A laboratory instrument has one knob for its settings. Users turn and push it, often in gloves. It sits on the shaft of an encoder behind a panel that slopes at 35°. Heights are from the panel's face, along the shaft.

- Fit a 6 mm shaft that ends at 12 mm. Its last 10 mm have a flat, 4.5 mm across to the far side.
- Go on in seconds at assembly, with no loose parts, and stay on without play.
- Turn the shaft against 15 N mm.
- Push it 0.5 mm against 4.7 N without touching the panel.
- Shield the shaft's unsealed 8 mm hole from falling drops.
- Stay within 33 mm of the axis, where the panel is free.
- Bear daily wiping with 70% ethanol.

We need 1,500 a year.

The knob must grip a flatted shaft by itself and suit a gloved hand. I mould it in ABS, 28 mm across and 13.5 mm high. At that size the clicks need only 15 / 14 = 1.1 N at the rim. Eight ribs, 0.5 mm proud, keep a glove from slipping.

The bore is 0.05 mm clear of the shaft all round, except at three small ribs that overlap it by 0.15 mm. These crush as the knob goes on and take up the tolerance of both parts. The flat passes the torque.

The bore is blind and stops on the shaft's end. That sets the rim 1.5 mm above the panel, so 1 mm is left when the knob is pushed. Pushing also loads this end and not the ribs. The rim overhangs the 8 mm hole by 10 mm all round.

The knob is hollow, with walls of about 2 mm, since a solid one would sink as it cools. Ethanol can craze ABS under stress, so the crushed ribs are to be tested with it.

The part in OpenSCAD (millimetres):

```openscad
// Knob. z = 0 is its rim, which sits 1.5 mm above the panel's face.

$fn = 96;
eps = 0.01;

WALL = 3;
FACE_T = 1.5;
KNOB_D = 28;
KNOB_H = 13.5;
KNOB_GAP = 1.5;
BOSS_L = 10;
BOARD_LEVEL = -FACE_T - WALL - BOSS_L;
SHAFT_L = 26.5;

r = KNOB_D / 2;
band = 8.5;
rim_r = 0.6;  // fillet round the top

// A boss or core pin, d across at z0, that narrows toward z1 by the draft angle.
module peg(d, z0, z1, angle = 0) {
    translate([0, 0, z0])
        cylinder(h = z1 - z0, r1 = d / 2, r2 = d / 2 - (z1 - z0) * tan(angle));
}

// The hollow of the knob, round a hub whose three crush ribs grip a 6 mm shaft, 4.5 over its flat
module knob_room() {
    difference() {
        peg(KNOB_D - 4.5 + 2 * eps * tan(2), -eps, KNOB_H - 2.4, 2);
        peg(9, 4.5, KNOB_H, -1);
    }
    translate([0, 0, -eps])
        linear_extrude(BOARD_LEVEL + SHAFT_L - KNOB_GAP + eps)
            difference() {
                circle(3.05);
                translate([-4, 1.55]) square(8);
                for (p = [[0, 1.85], [-2.37, -2.37], [2.37, -2.37]])
                    translate(p) circle(0.5);
            }
}

module body() {
    // the side above the band leans in by this angle
    lean = atan((0.8 - 0.65) / (KNOB_H - band - 0.5));
    rim_x = r - 0.8 + rim_r * tan(lean) - rim_r / cos(lean);
    rim = [for (i = [0:16])
        let (a = lean + (90 - lean) * i / 16)
        [rim_x + rim_r * cos(a), KNOB_H - rim_r + rim_r * sin(a)]];

    rotate_extrude()
        polygon(concat(
            [[0, 0], [r, 0], [r - 0.2, band], [r - 0.65, band + 0.5]],
            rim,
            [[r - 2.8, KNOB_H], [r - 3.3, KNOB_H - 0.4], [0, KNOB_H - 0.4]]
        ));
}

difference() {
    union() {
        body();
        for (i = [0:7])  // grip ribs
            rotate([0, 0, i * 45])
                translate([r - 0.4, 0, 0])
                    peg(1.8, 0, band - 0.2, 1.5);
    }
    knob_room();
}
```
